The shaft of a 3,000 rpm servo motor, 6,000 a year. z runs rearward from the mounting face.

- Coupling: clamps on 11 j6, z −17 to 0, against a shoulder at z 0; M4 centre thread.
- Seal: 14 mm lips, z 0.5 to 7.5. It is fitted from the front, after the bearing.
- Front bearing: bore 15, z 9 to 20, held both ways; circlip 1 mm thick in front.
- Rotor core: bore 17, pressed on from the rear, z 23 to 37.5; key 5 × 5 × 10, centre z 30.25.
- Rear bearing: bore 12, z 39.5 to 47.5.
- Resolver rotor: bore 9.5, z 51.3 to 66.3; key 2 × 2 × 6, centre z 57, in line with the first. An M8 × 0.75 nut, 4 mm thick, clamps it, and the shaft must be held against that nut.
- Cover: inner face z 71.9.

Loads: 4.8 N m peak, 250 N sideways at z −8.5, 50 N along the axis.

Diameters step down both ways from a 20 mm collar at z 20 to 23, so every part slides on from its own end. The collar stops the front bearing on one side and the rotor core on the other.

I turn the shaft from C45, which can be induction hardened under the seal, and grind all seats in one holding so that they run true. Reliefs 1.2 mm wide let the wheel run out at the shoulders. That one holding needs a centre in each end, and a sharp edge at the mouth of the M4 hole or the hexagon socket would give none. So each mouth has a 60° countersink 6 mm across, which leaves 2.35 mm of the hexagon at full depth.

The weakest loaded section is the 10.6 mm relief at z 0. There 250 N × 8.5 mm gives 18 MPa in bending and 4.8 N m gives 21 MPa in torsion, about 40 MPa combined, which is low for C45.

The seal's track is 14 mm and the bearing seat 15, so the bearing passes clear over it. A tapered nose from 13 mm leads the seal on. The core's seat is 17.025 for a press fit.

A 4 mm hexagon socket in the rear end holds the shaft while the nut is tightened. It leaves only 1.4 mm of wall at the thread relief, so the nut's torque must stay modest.

The model, in build123d:

```python
"""Shaft."""

import functools
import math
from build123d import *

CHAMFER = 0.5
SLIP = 0.02  # play of the resolver's rotor on its seat, taken off the shaft
STACK_Z = 23
FRONT_BEARING, FRONT_BEARING_Z = (15, 35, 11, 21.4), 9  # 6202
REAR_BEARING, REAR_BEARING_Z = (12, 28, 8, 17.1), 39.5  # 6001
BEARING_GRIP = 0.005
SHAFT_GROOVE_D = 14.3
SHAFT_GROOVE_W = 1.1
TAKE_UP = 0.3  # a spring behind the rear bearing pushes the shaft forward by this much, so the resolver's rotor is seated as far behind its stator
SEAL_D = 14
SHAFT_D, SHAFT_OUT, SHAFT_TAP_DEPTH = 11, 17, 10  # plain shaft end 11 j6, an IEC 72-1 diameter
NOSE_D, NOSE_L, TRACK_END = 13, 1.2, 6.7  # lead-in for the seal, and the end of its track
COLLAR_D, SHAFT_END = 20, 71
UNDERCUT_W, UNDERCUT_H = 1.2, 0.2  # grinding reliefs
NUT_D = 8
NUT_RELIEF_D = 6.9
NUT_RELIEF_W = 2
HEX_AF, HEX_DEPTH, HEX_PILOT, HEX_PILOT_DEPTH = 4, 4, 4.1, 5.5  # socket that holds the shaft against the nut
CENTRE_D = 6  # 60 degree countersink in each end, which centres the shaft for grinding
CORE_BORE = 17
CORE_GRIP = 0.025
CORE_HUB_L = 14.5
CORE_KEY = (5, 10, 3, 2.3, STACK_Z + CORE_HUB_L / 2)  # DIN 6885 A: width, length, depth in the shaft and in the hub, its middle
RESOLVER_KEY = (2, 6, 1.2, 1, 57)  # in line with the core's key
RESOLVER_Z = 51
RESOLVER_ROTOR_BORE = 9.5
RESOLVER_ROTOR_L = 15
METRIC = {3: (0.5, 2.5, 3.4, 5.5, 2.5), 4: (0.7, 3.3, 4.5, 7, 3)}
DRILL_POINT = 140


def tan(degrees):
    return math.tan(math.radians(degrees))


FRONT_SHOULDER = FRONT_BEARING_Z + FRONT_BEARING[2]
RESOLVER_ROTOR_Z = RESOLVER_Z + TAKE_UP
NUT_Z = RESOLVER_ROTOR_Z + RESOLVER_ROTOR_L


def half_section(*points):
    """A profile to revolve, from (r, z) or (r, z, corner radius)."""
    with BuildSketch() as section:
        Polygon(*[p[:2] for p in points], align=None)
        for r, z, radius in [p for p in points if len(p) == 3]:
            fillet(section.vertices().sort_by_distance((r, z, 0))[0], radius)
    return Plane.XZ * section.sketch


def drilled_depth(d, depth):
    """Depth of the tap drill's tip under a thread of that depth."""
    pitch, drill = METRIC[d][:2]
    return depth + 2.5 * pitch + drill / 2 / tan(DRILL_POINT / 2)


@functools.cache
def tapped_hole(d, depth):
    """A blind thread from z = 0 downward."""
    pitch, drill = METRIC[d][:2]
    with BuildPart() as hole:
        revolve(half_section((0, 0), (d / 2, 0), (d / 2, -depth), (drill / 2, -depth), (drill / 2, -depth - 2.5 * pitch), (0, -drilled_depth(d, depth))), Axis.Z)
    return hole.part


def from_front(x, y, z):
    return Location((x, y, z), (180, 0, 0))


JOURNAL = (SHAFT_D, -SHAFT_OUT, -UNDERCUT_W)
FRONT_SEAT = (FRONT_BEARING[0] + BEARING_GRIP, TRACK_END + CHAMFER, FRONT_SHOULDER - UNDERCUT_W)
CORE_SEAT = (CORE_BORE + CORE_GRIP, STACK_Z + UNDERCUT_W, REAR_BEARING_Z)
REAR_SEAT = (REAR_BEARING[0] + BEARING_GRIP, REAR_BEARING_Z + UNDERCUT_W, RESOLVER_ROTOR_Z)
RESOLVER_SEAT = (RESOLVER_ROTOR_BORE - SLIP, RESOLVER_ROTOR_Z + UNDERCUT_W, NUT_Z - NUT_RELIEF_W + 0.5)
KEYWAYS = [(CORE_BORE, CORE_KEY), (RESOLVER_ROTOR_BORE, RESOLVER_KEY)]


def shaft_grooves():
    """Floor diameter, front edge and width of each groove, front to rear."""
    under = lambda seat, z: (round(seat[0] - 2 * UNDERCUT_H, 1), z, UNDERCUT_W)
    return [under(JOURNAL, JOURNAL[2]), (SHAFT_GROOVE_D, FRONT_BEARING_Z - SHAFT_GROOVE_W, SHAFT_GROOVE_W), under(FRONT_SEAT, FRONT_SEAT[2]),
            under(CORE_SEAT, STACK_Z), under(REAR_SEAT, REAR_BEARING_Z), under(RESOLVER_SEAT, RESOLVER_ROTOR_Z), (NUT_RELIEF_D, RESOLVER_SEAT[2], NUT_RELIEF_W)]


a, b, c, d, e = (seat[0] / 2 for seat in (JOURNAL, FRONT_SEAT, CORE_SEAT, REAR_SEAT, RESOLVER_SEAT))
collar, thread = COLLAR_D / 2, NUT_D / 2
with BuildPart() as shaft:
    revolve(half_section(
        (0, -SHAFT_OUT), (a - CHAMFER, -SHAFT_OUT), (a, CHAMFER - SHAFT_OUT), (a, 0), (NOSE_D / 2, 0), (SEAL_D / 2, NOSE_L), (SEAL_D / 2, TRACK_END),
        (b, FRONT_SEAT[1]), (b, FRONT_SHOULDER), (collar, FRONT_SHOULDER), (collar, STACK_Z),
        (c, STACK_Z), (c, REAR_BEARING_Z - 2 * CHAMFER), (c - CHAMFER, REAR_BEARING_Z), (d, REAR_BEARING_Z),
        (d, RESOLVER_ROTOR_Z - CHAMFER), (d - CHAMFER / 2, RESOLVER_ROTOR_Z), (e, RESOLVER_ROTOR_Z), (e, RESOLVER_SEAT[2] - CHAMFER), (e - CHAMFER, RESOLVER_SEAT[2]),
        (thread, RESOLVER_SEAT[2]), (thread, SHAFT_END - CHAMFER), (thread - CHAMFER, SHAFT_END), (0, SHAFT_END)), Axis.Z)
    for floor, z, wide in shaft_grooves():
        revolve(half_section((floor / 2, z), (collar, z), (collar, z + wide), (floor / 2, z + wide)), Axis.Z, mode=Mode.SUBTRACT)
    for bore, (wide, long, deep, _, z) in KEYWAYS:
        with BuildSketch(Plane.YZ.offset(bore / 2 - deep)):
            with Locations((0, z)):
                SlotOverall(long, wide, rotation=90)
        extrude(amount=wide, mode=Mode.SUBTRACT)
    pilot, floor = HEX_PILOT / 2, SHAFT_END - HEX_PILOT_DEPTH
    revolve(half_section((0, SHAFT_END), (0, floor - pilot / tan(DRILL_POINT / 2)), (pilot, floor), (pilot, SHAFT_END)), Axis.Z, mode=Mode.SUBTRACT)
    with BuildSketch(Plane.XY.offset(SHAFT_END)):
        RegularPolygon(HEX_AF / 2, 6, major_radius=False)
    extrude(amount=-HEX_DEPTH, mode=Mode.SUBTRACT)
    with Locations(from_front(0, 0, -SHAFT_OUT)):
        add(tapped_hole(4, SHAFT_TAP_DEPTH), mode=Mode.SUBTRACT)
    for end, way in ((-SHAFT_OUT, 1), (SHAFT_END, -1)):  # centres
        revolve(half_section((0, end), (CENTRE_D / 2, end), (0, end + way * CENTRE_D / 2 / tan(30))), Axis.Z, mode=Mode.SUBTRACT)

result = shaft.part
```
